- Left side and cross-ties of a small clockwork motor in a tin robot. It holds one end of every shaft and fixes the motor to the body's back.
- Datum (x, y, z): x = 0 in the middle, back is +y, floor z = 0.
- Shafts along x at (y, z), with diameters: arbor (3.5, 18.7) 1.6; second (1.27, 25.55) 1.1; crank (−4.5, 27.2) 1.7; escape (−1.96, 32.64) 1.1; pallet (−1.96, 39.94) 1.1; guide pin (−4.5, 18.7) 2.6; spring pillar (−4.5, 11.18) 1.4.
- A wheel of 6.2 mm radius turns on the arbor.
- Cover: 0.5 mm plate at x = −4.6 to −5.1, slotted at (4.5, 50.6) and (11, 50.6) and notched at (10.25, 18.7). The shafts need 9.2 mm between the plates.
- Body back: inner face y = 14.95, stepping in to 10.65 from z = 12 to 24; slots at (x 0, z 50.6) and (x 4.85, z 31.9). Left leg's wall: inner face x = 13.05 at y = 0, falling in to 12.79 at y = 8.
- A leg sweeps at x = 8.3 to 9.1. Above z = 10 it stays ahead of y = 2; its tip swings further back.
- Loads: 30 N along the arbor toward +x; 105 N pull on the pillar.
- 100,000 a year.

One blank does the work of a plate, two spacers and a bracket. I stamp it from 0.5 mm galvanised DX51D, with all shaft holes pierced in the same stroke as the outline so that the gear centres repeat. Each hole is 0.1 mm over its shaft.

A bridge at the top and a web behind are bent across to the cover. The web's inner face lies at y = 10.0, which clears the arbor's wheel by 0.3 mm. Three tabs on them pass through the cover and fold. Two more go out through the body's back, one from the bridge and one from the plate's rear edge.

The 30 N push would bow so thin a plate. A 6 mm wide stay is therefore bent outward at z = 12, 6.7 mm under the arbor, and ends 0.02 mm from the leg's wall, slanted to follow it. It starts at y = 2, behind the moving leg. Reliefs 0.8 mm deep keep the bends from tearing where the plate runs on past them.

CAD program (CadQuery, mm):

```python
"""Motor frame."""

import math
import cadquery as cq

LEFT = 1
TIN = 0.25  # sheet of the body
SHIN_X = 13.3
SPINE = 15.2
SIDE_CROWN = 0.004  # the sides fall in by this much times the depth squared
SLOT_X = 8.7
PLATE, PLATE_IN = 0.5, 4.6
PLAY = 0.1
MODULE = 0.3
MAIN_TEETH, SECOND_LEAVES, SECOND_TEETH, CRANK_LEAVES, CRANK_TEETH, ESCAPE_LEAVES = 40, 8, 32, 8, 30, 10
SPRING_T = 0.15
SPRING_PITCH = 0.325
SPRING_HALF_TURNS = 29
SPRING_CORE_R = 1.55
PILLAR_D = 2.6
PILLAR_TAIL_D = 1.4
ARBOR_PIVOT_D = 1.6
PIVOT_D = 1.1
CRANKSHAFT_D = 1.7
PALLET_REACH, ESCAPE_ANGLE = 7.3, 65
GUIDE_AHEAD = 8
GUIDE_DROP = 8.5
GUIDE_D = 2.6


def polar(r, angle):
    return cq.Vector(r * math.cos(math.radians(angle)), r * math.sin(math.radians(angle)))


def bearing(a, b):
    return math.degrees(math.atan2(b.y - a.y, b.x - a.x))


MAIN_CENTRES = MODULE * (MAIN_TEETH + SECOND_LEAVES) / 2
SECOND_CENTRES = MODULE * (SECOND_TEETH + CRANK_LEAVES) / 2
CRANK_CENTRES = MODULE * (CRANK_TEETH + ESCAPE_LEAVES) / 2
SPRING_OUT = SPRING_CORE_R + SPRING_PITCH * (SPRING_HALF_TURNS - 1) / 2
ARBOR = cq.Vector(3.5, 18.7)
GUIDE = ARBOR - cq.Vector(GUIDE_AHEAD, 0)
LOOP_R = (PILLAR_D + PLAY + SPRING_T) / 2
PILLAR = GUIDE - cq.Vector(0, SPRING_OUT + LOOP_R)
CRANK = GUIDE + cq.Vector(0, GUIDE_DROP)
SPAN = (CRANK - ARBOR).Length
SECOND = ARBOR + polar(MAIN_CENTRES, bearing(ARBOR, CRANK) - math.degrees(math.acos((MAIN_CENTRES**2 + SPAN**2 - SECOND_CENTRES**2) / (2 * MAIN_CENTRES * SPAN))))
ESCAPE = CRANK + polar(CRANK_CENTRES, ESCAPE_ANGLE)
PALLET = ESCAPE + cq.Vector(0, PALLET_REACH)
FRAME_BACK, FRAME_LOW_BACK, FRAME_FRONT, FRAME_BOTTOM = SPINE - TIN, 10.5, -7.2, 8.5
BRIDGE_Z, BRIDGE_FROM = 50.6, 2
WEB_Y, WEB_FROM, WEB_TO = FRAME_LOW_BACK - PLATE / 2, 14, 23.4
STAY_Z, STAY_FROM, STAY_TO, STAY_GAP = 12, 2, 8, 0.02
FRAME_BEND_R, FRAME_CORNER, FRAME_RELIEF = 0.5, 1, 0.8
FRAME_TAB_W, FRAME_TAB_L, BRIDGE_TABS = 2.4, 2, (4.5, 11)
TOP_TAB_W, LOW_TAB_W, LOW_TAB_Z, BACK_TAB_L = 4, 3.4, 31.9, 3.3  # the two tabs that show on the body's back
LOW_TAB_X = PLATE_IN + PLATE / 2


def rounded(workplane, corners):
    """A closed outline through corners (u, v, radius)."""
    points = [cq.Vector(u, v) for u, v, _ in corners]
    for i, (u, v, r) in enumerate(corners):
        draw = workplane.lineTo if i else workplane.moveTo
        if r == 0:
            workplane = draw(u, v)
            continue
        p = points[i]
        back = (points[i - 1] - p).normalized()
        ahead = (points[(i + 1) % len(points)] - p).normalized()
        half = back.getAngle(ahead) / 2
        start = p + back * (r / math.tan(half))
        middle = p + (back + ahead).normalized() * (r / math.sin(half) - r)
        end = p + ahead * (r / math.tan(half))
        workplane = draw(start.x, start.y).threePointArc((middle.x, middle.y), (end.x, end.y))
    return workplane.close()


def tab(root, way, toward, t, width, stem, flap):
    """A tab with a round end. It runs stem along way from the middle of its root, and is then folded toward one side."""
    way, toward = cq.Vector(*way), cq.Vector(*toward)
    c = math.sqrt(0.5)
    inner, outer = t / 2, 3 * t / 2
    return (
        cq.Workplane(cq.Plane(origin=root, xDir=way, normal=way.cross(toward)))
        .moveTo(0, -t / 2)
        .lineTo(stem, -t / 2)
        .threePointArc((stem + outer * c, t - outer * c), (stem + outer, t))
        .lineTo(stem + outer, t + flap)
        .lineTo(stem + inner, t + flap)
        .lineTo(stem + inner, t)
        .threePointArc((stem + inner * c, t - inner * c), (stem, t / 2))
        .lineTo(0, t / 2)
        .close()
        .extrude(width / 2, both=True)
        .faces(cq.selectors.DirectionMinMaxSelector(toward))
        .edges(cq.selectors.ParallelDirSelector(way))
        .fillet(0.45 * width)
    )


def plate_outline(top, low):
    """Corners of a side plate, anticlockwise from the lobe round the pillar."""
    r = FRAME_CORNER
    return [(FRAME_FRONT, FRAME_BOTTOM, 2 * r), (PILLAR.x + 2.5, FRAME_BOTTOM, 2 * r), *low, (FRAME_BACK, LOW_TAB_Z - LOW_TAB_W / 2 - 0.5, 0.3), *top,
            (-3.5, 42, 2 * r), (FRAME_FRONT, 33, 2 * r)]


def frame_low():
    """The frame's edge along the folds of stay and web, with a relief where the plate runs on past them."""
    deep, r = FRAME_RELIEF, FRAME_RELIEF / 3
    return [(STAY_FROM - deep, STAY_FOLD + deep, r), (STAY_FROM, STAY_FOLD + deep, r), (STAY_FROM, STAY_FOLD, 0), (STAY_TO, STAY_FOLD, 0),
            (WEB_FOLD, WEB_FROM, 0), (WEB_FOLD, WEB_TO, 0), (WEB_FOLD - deep, WEB_TO, r), (WEB_FOLD - deep, WEB_TO + deep, r)]


SET_BACK = PLATE / 2 + FRAME_BEND_R
BRIDGE_FOLD, WEB_FOLD, STAY_FOLD = BRIDGE_Z - SET_BACK, WEB_Y - SET_BACK, STAY_Z + SET_BACK  # where the bends begin
STAY_TIP = [(SHIN_X - TIN - SIDE_CROWN * y * y - STAY_GAP, y, FRAME_CORNER) for y in (STAY_FROM, STAY_TO)]  # corners (x, y); it seats on the wall, which leads it in
WEB_TAB_Z = (WEB_FROM + WEB_TO) / 2
FRAME_OUTLINE = plate_outline([(FRAME_BACK, BRIDGE_FOLD, 0), (BRIDGE_FROM, BRIDGE_FOLD, 0)], frame_low())
FRAME_TABS = [(y, BRIDGE_Z, (0, 0, -1)) for y in BRIDGE_TABS] + [(WEB_Y, WEB_TAB_Z, (0, -1, 0))]  # y, z, and the way it is folded


def plate_holes(arbor_d):
    """Place and diameter of each hole for a shaft or pin."""
    shafts = ((ARBOR, arbor_d), (GUIDE, GUIDE_D), (PILLAR, PILLAR_TAIL_D), (SECOND, PIVOT_D), (CRANK, CRANKSHAFT_D), (ESCAPE, PIVOT_D), (PALLET, PIVOT_D))
    return [(at, d + PLAY) for at, d in shafts]


def flange(start, end, run, to_x):
    """A flange of the frame's plate. Its bend begins on the line from start to end (y, z), turns off the way run, and leads on to x = to_x."""
    start, end = (cq.Vector(LOW_TAB_X, *p) for p in (start, end))
    out = cq.Vector(to_x - LOW_TAB_X, 0, 0)
    c = math.sqrt(0.5)
    inner, outer = FRAME_BEND_R, FRAME_BEND_R + PLATE
    return (
        cq.Workplane(cq.Plane(origin=(start + end) * 0.5, xDir=out, normal=out.cross(cq.Vector(*run))))
        .moveTo(PLATE / 2, 0)
        .threePointArc((SET_BACK - inner * c, inner * c), (SET_BACK, inner))
        .lineTo(out.Length, inner)
        .lineTo(out.Length, outer)
        .lineTo(SET_BACK, outer)
        .threePointArc((SET_BACK - outer * c, outer * c), (-PLATE / 2, 0))
        .close()
        .extrude((end - start).Length / 2, both=True)
    )


def shell_tab(x, z, toward, width):
    """A tab that goes through the back shell, and is folded flat onto its skin."""
    return tab((x, FRAME_BACK - PLATE / 2, z), (0, 1, 0), toward, PLATE, width, TIN, BACK_TAB_L)


def low_tab(side):
    return shell_tab(side * LOW_TAB_X, LOW_TAB_Z, (-side, 0, 0), LOW_TAB_W)


outline = rounded(cq.Workplane("YZ", origin=(PLATE_IN, 0, 0)), FRAME_OUTLINE)
for at, d in plate_holes(ARBOR_PIVOT_D):
    outline = outline.moveTo(at.x, at.y).circle(d / 2)
part = outline.extrude(PLATE)

# Bridge and web, bent across to the cover
part = part.union(flange((BRIDGE_FROM, BRIDGE_FOLD), (FRAME_BACK, BRIDGE_FOLD), (0, 0, 1), -PLATE_IN))
part = part.union(flange((WEB_FOLD, WEB_FROM), (WEB_FOLD, WEB_TO), (0, 1, 0), -PLATE_IN))

# Stay, bent out to the wall
part = part.union(flange((STAY_FROM, STAY_FOLD), (STAY_TO, STAY_FOLD), (0, 0, -1), SLOT_X))
stay = rounded(cq.Workplane("XY", origin=(0, 0, STAY_Z)), [(SLOT_X, STAY_FROM, 0), *STAY_TIP, (SLOT_X, STAY_TO, 0)])
part = part.union(stay.extrude(PLATE / 2, both=True))

# Three tabs through the cover, and two through the back shell
for y, z, way in FRAME_TABS:
    part = part.union(tab((-PLATE_IN, y, z), (-1, 0, 0), way, PLATE, FRAME_TAB_W, PLATE / 2, FRAME_TAB_L))
part = part.union(shell_tab(0, BRIDGE_Z, (0, 0, -1), TOP_TAB_W)).union(low_tab(LEFT))

result = part
```
